Background: a worm gearmotor on top of a stacker's central beam drives an adjusting screw by roller chain. It needs a support that also lets fitters tension the chain.

Datum is the motor's output axis, which is horizontal.

- The beam's top flange lies 247.5 mm below the axis. It is 40 mm wide, measured along the axis.
- The gearbox weighs 17.5 kg with its motor. Its flat face has four M8 threads in a square on a 95 mm circle.
- A shaft collar of 32 mm diameter passes through to the sprocket, 42 mm from the support's middle.
- The chain, 15.875 mm pitch and 84 links, pulls with up to 1.5 kN, 19° below horizontal, square to the axis.
- Tension by at least 5 mm either way.
- Four a year.

The chain pulls in one plane, so a single upright plate in that plane is the stiffest simple support. I cut it by laser from 10 mm S235 and weld its lower edge to the flange.

The foot is 200 mm wide and tapers to 136 mm at the top. Chain pull bends it in its own plane with 1.42 kN × 0.248 m = 350 N m. When the upper strand pulls, 48 mm off the axis on the 19-tooth sprocket, it adds 1.5 kN × 0.048 m = 72 N m. Together that is about 420 N m, or 6 MPa. The sprocket's 42 mm offset twists it with 60 N m, about 9 MPa at the foot.

The four screw holes are horizontal slots, 10 mm wide with 12 mm between end centres, so the gearbox moves 6 mm either way, 5.7 mm along the chain. That takes up nearly 1 % of chain stretch. The centre hole is 48 mm: it leaves 8 mm round the collar, so the shaft stays clear at both ends of the slots.

The model, in FreeCAD:

```python
"""Motor stand. Its slots tighten the motor chain."""

import math

import FreeCAD as App
import Part
from FreeCAD import Vector

BOTH = (1, -1)


def corners(dx, dy):
    return [(i * dx, j * dy) for i in BOTH for j in BOTH]


def on_circle(d):
    return corners(d / math.sqrt(8), d / math.sqrt(8))


BAR_Z = 1420
CHAIN_10B_PITCH = 15.875
TEETH = 19
TOOTH = 360 / TEETH
MOTOR_LINKS = 84


def centres(pitch, links):
    return (links - TEETH) / 2 * pitch


SCREW_HOLE = 48
TRACK_W = 120
TRACK_Z = 1280
TRACK_TOP = TRACK_Z + TRACK_W / 2
NMRV063_CIRCLE = 95
STAND_T = 10
STAND_W = 200
STAND_R = 68
STAND_SLOT = (12, 10)
WIDTH_MOTOR_Z = BAR_Z + centres(CHAIN_10B_PITCH, MOTOR_LINKS) * math.sin(math.radians(TOOTH))


def slot(x, y, separation, width):
    """A slot along x through the stand, centred on (x, y)."""
    z = -STAND_T / 2
    a, r = separation / 2, width / 2
    edges = [
        Part.LineSegment(Vector(x - a, y - r, z), Vector(x + a, y - r, z)).toShape(),
        Part.Arc(Vector(x + a, y - r, z), Vector(x + a + r, y, z), Vector(x + a, y + r, z)).toShape(),
        Part.LineSegment(Vector(x + a, y + r, z), Vector(x - a, y + r, z)).toShape(),
        Part.Arc(Vector(x - a, y + r, z), Vector(x - a - r, y, z), Vector(x - a, y - r, z)).toShape(),
    ]
    return Part.Face(Part.Wire(edges)).extrude(Vector(0, 0, STAND_T))


foot = TRACK_TOP - WIDTH_MOTOR_Z
points = [(-STAND_W / 2, foot), (STAND_W / 2, foot), (STAND_R, STAND_R), (-STAND_R, STAND_R)]
profile = Part.makePolygon([Vector(x, y, -STAND_T / 2) for x, y in points + points[:1]])
piece = Part.Face(profile).extrude(Vector(0, 0, STAND_T))

# Round the two upright edges at the top of the stand
top_corners = [e for e in piece.Edges if e.BoundBox.ZLength > STAND_T / 2 and e.CenterOfMass.y > 0]
piece = piece.makeFillet(30, top_corners)

holes = [Part.makeCylinder(SCREW_HOLE / 2, STAND_T, Vector(0, 0, -STAND_T / 2))]
holes += [slot(x, y, *STAND_SLOT) for x, y in on_circle(NMRV063_CIRCLE)]
for hole in holes:
    piece = piece.cut(hole)

result = piece
Part.show(result)
```
